Four propeller blades swing on four posts, and this part covers them from above. Datum: the shaft axis.

The posts are 6 mm across, tapped M3, and stand 17 mm out at 0, 90, 180 and 270 degrees. Each blade root is a round eye of 9 mm radius on a 12 mm washer, with an O-ring, 9 mm across, that rubs on your underside. Halfway between the posts, 7.5 mm from the axis, countersunk M3 screws (6.7 mm heads, 2 mm key) hold the hub to the motor. They must be reachable with your part in place, yet unable to fall out.

At top speed each blade pulls outward with 590 N, some of which reaches you through the post. It also lifts with 13 N, acting about 133 mm from the axis, which levers the root up against you. The propeller is balanced as a unit. 1,200 a year, outdoors.

It is a flat piece with a curved outline, so I laser-cut it from 2.5 mm 7075 sheet and drill the four 3.2 mm holes afterwards for position.

Four lobes of 9 mm radius cover the roots fully, so the O-rings always rub on a flat face. Levering about the washer's inner edge, a blade presses its lobe's tip with 13 x 122 / 15, about 106 N. Across the screw hole, 9 mm inboard, that gives 106 x 9 / 15.4 = 62 MPa.

The lobes narrow to 7.7 mm toward the centre. Even if the whole 590 N came through the plate, the neck would see 31 MPa.

Between the lobes, notches of 1.8 mm radius reach in to 6.2 mm from the axis. A 2 mm key passes there, but a 6.7 mm head does not, so the hub screws stay captive. The centre is left solid, and the fourfold shape balances itself.

The model, in build123d:

```python
"""Hub plate."""

import math
from build123d import *

M2, M25, M3 = 2, 2.5, 3
CLEAR = {M2: 2.2, M25: 2.7, M3: 3.2}
PIVOT_R = 17
ROOT_R = 9
BLADES = 4
HUB_PLATE_T = 2.5
PLATE_NOTCH = 1.8


def polar(radius, angle):
    return radius * math.cos(math.radians(angle)), radius * math.sin(math.radians(angle))


PIVOTS = [polar(PIVOT_R, 360 / BLADES * k) for k in range(BLADES)]


def clover(notch_r):
    """Four round lobes, whose flanks aim at the centre and meet in round notches."""
    flank = math.degrees(math.asin(ROOT_R / PIVOT_R))
    to_lobe, to_notch = math.sqrt(PIVOT_R ** 2 - ROOT_R ** 2), notch_r / math.tan(math.radians(45 - flank))
    with BuildSketch() as face:
        with BuildLine():
            for a in range(0, 360, 90):
                Line(polar(to_notch, a - flank), polar(to_lobe, a - flank))
                ThreePointArc(polar(to_lobe, a - flank), polar(PIVOT_R + ROOT_R, a), polar(to_lobe, a + flank))
                Line(polar(to_lobe, a + flank), polar(to_notch, a + flank))
                ThreePointArc(polar(to_notch, a + flank), polar(math.hypot(to_notch, notch_r) - notch_r, a + 45), polar(to_notch, a + 90 - flank))
        make_face()
    return face.sketch


outline = clover(PLATE_NOTCH)
with BuildPart() as plate:
    extrude(outline, amount=HUB_PLATE_T, dir=(0, 0, 1))
    with Locations(PIVOTS):
        Hole(CLEAR[M3] / 2)

result = plate.part
```
